This cover closes the right hip joint of a wearable walking aid against fingers, rain and knocks, and it carries the emergency stop where the wearer can see it and strike it with a palm. From the pivot's centre on the inner face of the 6 mm carrier plate, it is held by M3 threads 40 and 86 mm up; a 40 mm high waist bow passes behind the plate, centred 72 mm up; the pivot pin ends 24.4 mm out; and a 52 mm wide thigh link swings from 30 degrees back to 120 forward, and 25 degrees outward even when fully raised. The cover's rim meets the waist belt's face 5.5 mm inward of that datum and, less than 29 mm up, a foam hip pad's face 3 mm inward; behind, it meets a 72 mm high wing on the belt, centred 72 mm up and reaching 24 mm out, which brings the cable from the battery pack and stays in place when the hip and its cover are set up to 40 mm forward. The stop has a 16 mm threaded neck, a 20 mm collar and nut, and a 30 mm head; a 4.8 mm cable crosses the pivot and a 2.1 mm bundle leaves the stop. The cover may reach 50 mm out, and 100 are made a year.

A hollow shape with posts, clips and a slanted switch seat would need a complex mould, which 100 a year can't repay. It is sintered in PA12 with 1.5 mm walls, outer face down for the smoothest finish.

The outline is drawn 28 mm in radius round the pivot, where the link's opening leaves only the cap's 25 mm, and widens to 112 mm over the bow. The roof lies 32.5 mm out. A 50 mm round cap rises to 35 mm, which leaves 9 mm over the pin's end for the 4.8 mm cable.

A 54.8 mm wide opening follows the thigh link through its swing. A scallop in the roof's front edge lets the raised thigh move outward. That opening alone wouldn't keep fingers out: with the leg down, one can reach in ahead of the link, and as the thigh rises to 120 degrees the gap to a plain front edge closes to 1.4 mm and shears it. So a soft gaiter closes the opening from the cover's rim to the link, with folds for the full 150 degrees of swing and the 25 degrees outward. At the front that takes about 230 mm of cloth, or 16 layers in 15 mm folds: 8 mm at 0.5 mm a layer, which a 1.4 mm gap can't hold. So the front edge, and the scallop's side with it, are cut back by 10 mm, which leaves 11.4 mm. The folds are pressed in, and so shallow that they push a fingertip out as they close.

The gaiter is coated nylon, glued 10 mm wide along the outside of the rim and over the cap's edge. An elastic hem draws its inner edge against the belt and the hip pad. Its other end grips a 20 mm wide loop tape round the link, 100 mm below the pivot, and peels off when the cover has to come off. That tape is asked of the link's designer.

With the hip set forward, a gap of up to 40 mm opens between the cover and the wing, and would let in fingers and rain. So a flap of 1 mm neoprene, glued to the cover's rear edge, laps 50 mm back over the wing. At the full 40 mm its last 10 mm still lie on the wing, and hook tape under them holds the flap down where the wing curves away. The loop tape for it, on the wing's first 50 mm and clear of the screw hole there, is asked of the wing's designer. The gaiter and the flap are separate soft pieces, so the model below leaves them out.

Two 9 mm posts stand on the plate, each with 3 mm under its screw head. The lower one spreads into a 35 mm haunch under the roof, so a knock on the cap goes into the post.

The stop faces 45 degrees up and forward, in a 2 mm panel inside a 24.5 mm boss. Snap clips hold both cables.

The model, in OpenSCAD:

```openscad
// Right hip cover.

$fn = 96;
eps = 0.01;

HIP_RANGE = [-30, 120];
PRINT_PLAY = 0.3;  // a side, where a printed piece slides
CLEAR_3 = 3.4;
WALL = 1.5;  // printed covers
CABLE_D = 4.8;
FRAME_TAPE_T = 2.5;
PAD_TAPE_T = 1;
WAIST_HALF = 170;  // half width
WAIST_SIDE = 20;  // half the flat at the hip
BACK_R = 58;
FLANK_R = 55;
BELT_Z = 72;
PAD_H = 86;
PAD_T = 8;
BELT_T = 1.5;
BOW_H = 40;
BOW_T = 3;
BELT_OUT = PAD_T + BELT_T;
BOW_IN = BELT_OUT + FRAME_TAPE_T;
BOW_OUT = BOW_IN + BOW_T;
SIDE = WAIST_HALF + BOW_OUT;  // from the wearer's middle to Z = 0 of a leg
HIP_PLATE_T = 6;
HIP_COVER_SCREWS = [[0, 40], [0, 86]];
AXLE_FLANGE_T = 2;
KNUCKLE_R = 22;
HIP_MID = (HIP_RANGE[0] + HIP_RANGE[1]) / 2;
HIP_SHIELD = [[0, 0, 28], [20, 74, 40], [-22, 84, 30]];  // circles of the cover's outline
HIP_ROOF = 32.5;
HIP_ROUND = 10;
HIP_SKIRT = -16;
HIP_CAP_D = 50;
HIP_CAP_H = 2.5;
HIP_HAUNCH_D = 35;
LINK_ROOM = KNUCKLE_R + 5.3;  // half the cover's opening for the thigh link
GAITER_ROOM = 10;  // the front edge is cut back so far, for the gaiter's folds when the thigh is raised
WING_D = 24;
WING_H = 72;
HIP_HOLD = [23, 35, 23];
HIP_HOLD_WAY = [0.57, 0.8, -0.15];
STOP_HOLD = [0, 62, 24];
STOP_WIRES_D = 2.1;
HIP_PAD_Z = -AXLE_FLANGE_T - PAD_TAPE_T;
// the emergency stop's seat, on the cover's front lobe
HALT_R = 32;
HALT_ANGLE = 135;
HALT_Z = 17;
HALT_PANEL = 2;
UPPER_HEAD = -60;

AXIS = [[0, 0]];
// circles of the waist at the hip
WAIST = [[-WAIST_SIDE, FLANK_R - WAIST_HALF, FLANK_R], [WAIST_SIDE, BACK_R - WAIST_HALF, BACK_R]];

HALT_D = 16;
HALT_COLLAR = 20;

function polar(r, angle, about = [0, 0]) = [about[0] + r * cos(angle), about[1] + r * sin(angle)];

// The outline round circles [x, y, r].
module outline(circles, out = 0) {
    hull()
        for (c = circles)
            translate([c[0], c[1]]) circle(c[2] + out);
}

module posts(spots, d, z0, z1) {
    for (p = spots)
        translate([p[0], p[1], z0]) cylinder(d = d, h = z1 - z0);
}

module slab(width, y0, y1, z0, z1, x = 0) {
    translate([x - width / 2, y0, z0]) cube([width, y1 - y0, z1 - z0]);
}

// A cylinder with a rounded top edge.
module rounded_post(r, h, round) {
    hull() {
        cylinder(r = r, h = h - round);
        translate([0, 0, h - round])
            rotate_extrude() translate([r - round, 0]) circle(round);
    }
}

// A slit ring on a web, which snaps round a cable; the web rises to the roof that carries it.
module cable_clip(at, along, reach, d = CABLE_D) {
    translate(at)
        rotate([0, acos(along[2] / norm(along)), atan2(along[1], along[0])])
            rotate([0, 0, 180])
                difference() {
                    union() {
                        cylinder(r = d / 2 + 1.3, h = 6, center = true);
                        translate([0, -d / 2, -3]) cube([reach, d, 6]);
                    }
                    cylinder(d = d, h = 6 + 2 * eps, center = true);
                    translate([-d, -d / 4, -3 - eps]) cube([d + eps, d / 2, 6 + 2 * eps]);
                }
}

// The bulge over the hip.
module hip_body(wall = 0) {
    hull()
        for (c = HIP_SHIELD)
            translate([c[0], c[1], HIP_SKIRT - wall])
                rounded_post(c[2] - wall, HIP_ROOF - HIP_SKIRT, HIP_ROUND - wall);
}

// The wing that leads the harness along the belt to the pack.
module wing_body(wall = 0) {
    translate([WAIST_SIDE, 0, -BACK_R - BOW_OUT])
        rotate([-90, 0, 0])
            rotate([0, 0, -87])
                rotate_extrude(angle = 87, $fn = 360)
                    translate([BACK_R + BELT_OUT, BELT_Z])
                        scale([WING_D + BOW_OUT - BELT_OUT - wall, WING_H / 2 - wall])
                            circle(1, $fn = 144);
}

module link_room() {
    reach = [
        [0, 0, 0.1],
        for (a = [HIP_RANGE[1], HIP_MID, HIP_RANGE[0]])
            let (p = polar(150, -90 - a)) [p[0], p[1], 0.1]
    ];
    z0 = HIP_SKIRT - 1;
    translate([0, 0, z0])
        linear_extrude(HIP_ROOF - WALL - 0.3 - z0) outline(reach, LINK_ROOM);
}

module raised_room() {
    near = polar(-UPPER_HEAD, -90 - HIP_RANGE[1]);
    far = polar(150, -90 - HIP_RANGE[1]);
    raised = [
        for (spot = [near, far], r = [0, GAITER_ROOM])
            let (p = polar(r, 180 - HIP_RANGE[1], spot)) [p[0], p[1], 0.1]
    ];
    z0 = HIP_SKIRT - 1;
    translate([0, 0, z0])
        linear_extrude(HIP_ROOF + 1 - z0) outline(raised, LINK_ROOM);
}

module shell() {
    difference() {
        hip_body();
        hip_body(WALL);
        translate([0, BELT_Z, -SIDE])
            rotate([-90, 0, 0])
                linear_extrude(2 * BELT_Z, center = true)
                    outline(WAIST, BELT_OUT + PRINT_PLAY, $fn = 360);
        slab(100, 0, 2 * BELT_Z, 2 * HIP_SKIRT, BELT_OUT - BOW_OUT + 2 * PRINT_PLAY, x = 50 - WAIST_SIDE);
        slab(300, BELT_Z - BOW_H / 2 - PRINT_PLAY, BELT_Z + BOW_H / 2 + PRINT_PLAY, 2 * HIP_SKIRT, PRINT_PLAY);  // the bow runs through
        wing_body(WALL);
        slab(300, -50, BELT_Z - PAD_H / 2 + 0.5, -100, HIP_PAD_Z + 0.3);  // stands on the hip pad
        link_room();  // the thigh link swings here
        raised_room();  // a scallop in the roof lets the fully raised thigh swing outward; wall and roof both leave room for the gaiter
    }
}

module left_hip_cover() {  // it goes fore and aft with the hip plate
    difference() {
        union() {
            difference() {
                union() {
                    shell();
                    translate([0, 0, HIP_ROOF - WALL - 0.3])
                        rounded_post(HIP_CAP_D / 2, HIP_CAP_H + WALL + 0.3, 2);
                }
                posts(AXIS, HIP_CAP_D - 3 * WALL, HIP_ROOF - 2 * WALL, HIP_ROOF + HIP_CAP_H - WALL);
            }
            posts(HIP_COVER_SCREWS, 9, HIP_PLATE_T, HIP_ROOF - 1);
            // a haunch takes a knock on the cap into the post
            translate([HIP_COVER_SCREWS[0][0], HIP_COVER_SCREWS[0][1], HIP_ROOF - 1 - 2 * WALL])
                cylinder(r1 = 6, r2 = HIP_HAUNCH_D / 2, h = 2 * WALL);
        }
        posts(HIP_COVER_SCREWS, CLEAR_3, HIP_PLATE_T - eps, HIP_ROOF + eps);
        posts(HIP_COVER_SCREWS, 6.2, HIP_PLATE_T + 3, HIP_ROOF + 2 * eps);
    }
    cable_clip(HIP_HOLD, HIP_HOLD_WAY, HIP_ROOF - HIP_HOLD[2] - 1.2);
}

module halt_seat() {
    p = polar(HALT_R, HALT_ANGLE, HIP_SHIELD[2]);
    translate([p[0], p[1], HALT_Z]) rotate([0, 90, HALT_ANGLE]) children();
}

mirror([1, 0, 0]) {
    difference() {
        union() {
            left_hip_cover();
            halt_seat() posts(AXIS, HALT_COLLAR + 4.5, -9, 0);
        }
        halt_seat() {
            posts(AXIS, HALT_COLLAR + 1, -12, -HALT_PANEL);
            posts(AXIS, HALT_D + 0.3, -HALT_PANEL - eps, eps);
        }
    }
    cable_clip(STOP_HOLD, [1, 0, 0], HIP_ROOF - STOP_HOLD[2] - 1.2, STOP_WIRES_D);
}
```
